This ring closes the front of a robot's wrist. It holds the tool flange's bearing in its housing and carries the outer seal. The datum is the housing's front face, forward positive.

- Housing: bore 90 H7, 110 mm across outside. The bearing's outer ring lies 3 mm inside it and must be clamped firmly, whatever its width tolerance.
- Six M4 screws pass through the housing on a 100 mm circle, the first at 30°.
- Lip seal 68 x 82 x 7 mm, on the flange's 68 mm journal.
- A turning torch mount, 88 mm across, starts 11 mm in front. It has a 3 mm wide zero mark, which needs a partner at 0°.
- Tilting moment on the bearing: up to 216 N m, when the forearm's roll joint accelerates with the wrist bent.
- Spatter and dust outside, grease inside; 400 a year.

The ring must press on the bearing and not on the housing. Its spigot is 3.3 mm long where the bearing lies 3 mm deep, so 0.3 mm stays open under the flange and the screws' force reaches the bearing ring. A film of sealant fills this gap at assembly, to keep dust out and grease in. At 89.98 mm the spigot slides into the bore and centres the seal.

Everything is round, so it is turned from 6061-T6. The flange is 110 mm across, flush with the housing, and ends at 8 mm, 3 mm short of the turning mount. The seal sits in an 82 mm bore, 7 mm deep, against a step down to 78 mm.

The screw heads are sunk 4.5 mm, which leaves 3.2 mm of metal under them. The 216 N m tilt puts at most 2 x 216 / (6 x 0.05) = 1,440 N on one M4 screw, below its preload. A 3 mm wide groove, 1 mm deep, marks the zero. The outside is painted.

The part in CadQuery (millimetres):

```python
"""Retainer of the wrist's last joint, J6. z points forward along its axis; the housing's front face, the brief's datum, is at z = 79."""

import cadquery as cq

LEAD = 0.5
SLIP = 0.02  # comes off a pilot's diameter
CLAMP_GAP = 0.3  # stays open between screwed faces, so that the screws bear on the bearing ring whatever its width
CLEAR = {3: 3.4, 4: 4.5, 5: 5.5, 6: 6.6, 8: 9, 10: 11, 16: 17.5}
WRIST_D = 110
J6_BEARING = (60, 90, 13)
J6_FRONT_SEAL = (68, 82, 7)
J6_BEARING_X, RETAINER_FRONT = 63, 87
J6_BEARING_FRONT = J6_BEARING_X + J6_BEARING[2]
RETAINER_X = J6_BEARING_FRONT + 3
RETAINER_SEAT, J6_MARK = RETAINER_FRONT - 4.5, 1.5  # half the width of the marks that line up at J6's zero

pilot_r = (J6_BEARING[1] - SLIP) / 2
flange_r, flange_back = WRIST_D / 2, RETAINER_X + CLAMP_GAP
bore_r = 78 / 2
seal_r, seal_seat = J6_FRONT_SEAL[1] / 2, RETAINER_FRONT - J6_FRONT_SEAL[2]

# The profile of (radius, level), with a lead-in on each outside corner
profile = [
    (pilot_r - LEAD, J6_BEARING_FRONT),
    (pilot_r, J6_BEARING_FRONT + LEAD),
    (pilot_r, flange_back),
    (flange_r - LEAD, flange_back),
    (flange_r, flange_back + LEAD),
    (flange_r, RETAINER_FRONT - LEAD),
    (flange_r - LEAD, RETAINER_FRONT),
    (seal_r + LEAD, RETAINER_FRONT),
    (seal_r, RETAINER_FRONT - LEAD),
    (seal_r, seal_seat),
    (bore_r + LEAD, seal_seat),
    (bore_r, seal_seat - LEAD),
    (bore_r, J6_BEARING_FRONT + LEAD),
    (bore_r + LEAD, J6_BEARING_FRONT),
]
retainer = cq.Workplane("XZ").polyline(profile).close().revolve(360, (0, 0, 0), (0, 1, 0))

# retainer screws and their seats
retainer = (
    retainer.faces(">Z")
    .workplane(origin=(0, 0, RETAINER_FRONT))
    .polarArray(100 / 2, 30, 360, 6)
    .cboreHole(CLEAR[4], 7.6, RETAINER_FRONT - RETAINER_SEAT)
)

# J6 zero mark
mark = (
    cq.Workplane("XY", origin=((44 + 58) / 2, 0, RETAINER_FRONT - 1))
    .rect(58 - 44, 2 * J6_MARK)
    .extrude(1 + LEAD)
    .edges("|Z")
    .fillet(1.25)
)

result = retainer.cut(mark)
```
